Two cameras tilt together on one shaft inside the robot's sealed head. Design the piece that joins a camera to the shaft's end and also limits its swing. Yearly: 120.

Datum: the camera's flat side, square to the tilt axis, with distances measured away from the camera.

- Shaft: 8 mm in diameter, ending 1 mm from the camera. It has a flat 3.5 mm from its axis, 8 mm long and centred at 10 mm.
- Camera: 110 g, 42 mm high at that side, with M3 threads 9 mm above the axis and 11 mm before and behind it.
- A fixed bracket starts at 19 mm. From it a 4 mm steel pin, parallel to the shaft and 14 mm below it, reaches to 0.5 mm from the camera.

The cameras work 30 degrees up and down; a hard stop must act at 32. The motor can push against it with 1.4 N·m.

The pin already reaches to the camera's side, so the flange itself can be the stop. An arc-shaped slot round the pin needs no extra piece.

The part is turned from 6061 aluminium: a disc 38 mm in diameter and 3 thick, with an 18 mm hub. It ends at 16 mm, 3 short of the bracket. The 8 mm bore is reamed to run true on the shaft. An M4 set screw at 10 mm presses on the shaft's flat, so both cameras point the same way.

The slot is milled on a radius of 14 mm, 4.2 wide, and runs 32 degrees to each side of the point below the axis. It leaves 2.9 mm of metal to the hub and to the rim. If one flange takes the whole 1.4 N·m, the pin presses with 100 N on 4 × 2.5 mm, which is 10 MPa.

Two 3.4 mm holes above the axis take the camera's screws, clear of hub and slot.

The model, in CadQuery:

```python
"""Camera flange. Its face, z = 0, takes the camera's side; z runs along the shaft, away from the camera, and x points up."""

import math

import cadquery as cq

CLEAR = {3: 3.4, 4: 4.5, 5: 5.5, 6: 6.6, 8: 9, 10: 10.3}
TILT_STOP_R = 14
TILT_STOP_ANGLE = 32


def half_section(*steps):
    """Half section about z from (diameter, z) corners."""
    return cq.Workplane("XZ").polyline([(d / 2, z) for d, z in steps]).close()


CAMERA_SCREWS = [(9, -11), (9, 11)]


def tilt_slot():
    """The stop pin lies in it, and meets its ends 2 degrees beyond the range."""
    r = 4.2 / 2
    inner, outer = TILT_STOP_R - r, TILT_STOP_R + r
    c, s = math.cos(math.radians(TILT_STOP_ANGLE)), math.sin(math.radians(TILT_STOP_ANGLE))
    tip_x, tip_y = -TILT_STOP_R * c + r * s, TILT_STOP_R * s + r * c
    return (
        cq.Workplane("XY")
        .moveTo(-outer * c, -outer * s)
        .threePointArc((-outer, 0), (-outer * c, outer * s))
        .threePointArc((tip_x, tip_y), (-inner * c, inner * s))
        .threePointArc((-inner, 0), (-inner * c, -inner * s))
        .threePointArc((tip_x, -tip_y), (-outer * c, -outer * s))
        .close()
    )


flange = (
    half_section((8, 0), (38, 0), (38, 3), (18, 3), (18, 15.5), (17, 16), (9, 16), (8, 15.5))
    .revolve(360, (0, 0), (0, 1))
    .cut(cq.Workplane("XY").pushPoints(CAMERA_SCREWS).circle(CLEAR[3] / 2).extrude(16))
    .cut(tilt_slot().extrude(3))
    .cut(cq.Workplane("YZ").moveTo(0, 10).circle(4 / 2).extrude(20))
)

result = flange
```
